Two toothed iron cores, 12.5 mm long each, turn in a 34.4 mm stator bore whose teeth have a 7.2° pitch and 1.32 mm gaps; this sheet fills them but for one end sheet each, so 2.4 million are needed a year. Both cores press onto a 12.05 mm knurled shaft seat with one straight keyway, 3.15 mm wide with its floor 5.15 mm from the axis, and one core must stand half a tooth, 3.6°, round from the other. They pass on 1.26 N·m together, and a fixture can hold them by their teeth during pressing. The teeth are then ground true to the shaft's journals.

The same sheet has to serve both cores, though their teeth are offset and the keyway is straight. The key therefore stands 1.8°, a quarter pitch, off a tooth. A core that is turned over then lands 3.6° from the other, and one die makes both.

- Sheet: 0.5 mm M400-50A, stamped; 24 and the end sheet make a core.
- The outside is stamped at 34.35 mm and ground to 34.25 mm, for a radial gap of 0.075 mm. A sheet stamped at 34.25 mm would have no stock for the grinding: 0.05 mm off its radius would open the gap to 0.125 mm. The end sheet's designer is asked for the same 34.35 mm, so that the whole core grinds clean.
- Fifty teeth match the stator's pitch, with gaps 1.32 mm wide and, once ground, 1.1 mm deep.
- The 12.0 mm bore is 0.05 mm tight on the knurl, which carries the torque.
- The key is 3.0 mm wide and its tip lies 5.2 mm from the axis, so it clears the keyway's sides and floor. It only backs up the press fit; the fixture sets the exact angle. Its roots are relieved.
- Five pegs, 1.5 mm across on an 11 mm radius, lock each sheet to the next.

CAD program (CadQuery, mm):

```python
"""Rotor lamination."""

import cadquery as cq

SHEET = 0.5
BORE = 34.4
PEG_D, PEG_HEIGHT = 1.5, 0.25  # half-sheared pegs interlock the sheets
PIT_D = PEG_D - 0.02
AIR_GAP = 0.075
ROTOR_TEETH = 50
TOOTH_PITCH = 360 / ROTOR_TEETH
TOOTH_GAP = 1.32
ROTOR_GAP_DEPTH = 1.1
ROTOR_D = BORE - 2 * AIR_GAP  # once ground
GRINDING_STOCK = 0.05  # on the radius, ground off when the cores are on the shaft
CORE_BORE = 12.0
ROTOR_PEGS, ROTOR_PEG_R = 5, 11.0
KEY_OFFSET = TOOTH_PITCH / 4
KEY_WIDTH, KEY_TIP, KEY_R = 3.0, 5.2, 0.25  # its tip, from the axis
KEY_RELIEF_WIDTH, KEY_RELIEF_TOP = 0.8, 6.4


def keyed_bore():
    """The rotor's bore with its key at +y, relieved at both roots."""
    relief = (
        cq.Workplane("XY")
        .center(0, KEY_RELIEF_TOP / 2)
        .rect(KEY_WIDTH + 2 * KEY_RELIEF_WIDTH, KEY_RELIEF_TOP)
        .extrude(SHEET)
        .edges("|Z")
        .fillet(KEY_R)
    )
    key = (
        cq.Workplane("XY")
        .center(0, KEY_TIP + KEY_WIDTH / 2)
        .rect(KEY_WIDTH, KEY_WIDTH)
        .extrude(SHEET)
        .edges("|Z")
        .fillet(KEY_R)
    )
    roots = cq.selectors.BoxSelector(
        (-KEY_WIDTH / 2 - 0.1, KEY_RELIEF_TOP - 0.1, -1),
        (KEY_WIDTH / 2 + 0.1, KEY_RELIEF_TOP + 0.1, SHEET + 1),
    )
    return (
        cq.Workplane("XY")
        .circle(CORE_BORE / 2)
        .extrude(SHEET)
        .union(relief)
        .cut(key)
        .edges("|Z")
        .edges(roots)
        .fillet(KEY_R)
    )


gaps = (
    cq.Workplane("XY")
    .polarArray(ROTOR_D / 2, KEY_OFFSET, 360, ROTOR_TEETH)
    .slot2D(2 * ROTOR_GAP_DEPTH, TOOTH_GAP)
    .extrude(SHEET)
)
pegs = (
    cq.Workplane("XY")
    .polarArray(ROTOR_PEG_R, 90, 360, ROTOR_PEGS)
    .circle(PEG_D / 2)
    .extrude(-PEG_HEIGHT)
)
pits = (
    cq.Workplane("XY")
    .workplane(offset=SHEET)
    .polarArray(ROTOR_PEG_R, 90, 360, ROTOR_PEGS)
    .circle(PIT_D / 2)
    .extrude(-PEG_HEIGHT)
)

sheet = (
    cq.Workplane("XY")
    .circle(ROTOR_D / 2 + GRINDING_STOCK)
    .extrude(SHEET)
    .cut(keyed_bore())
    .cut(gaps)
    .union(pegs)
    .cut(pits)
)

result = sheet
```
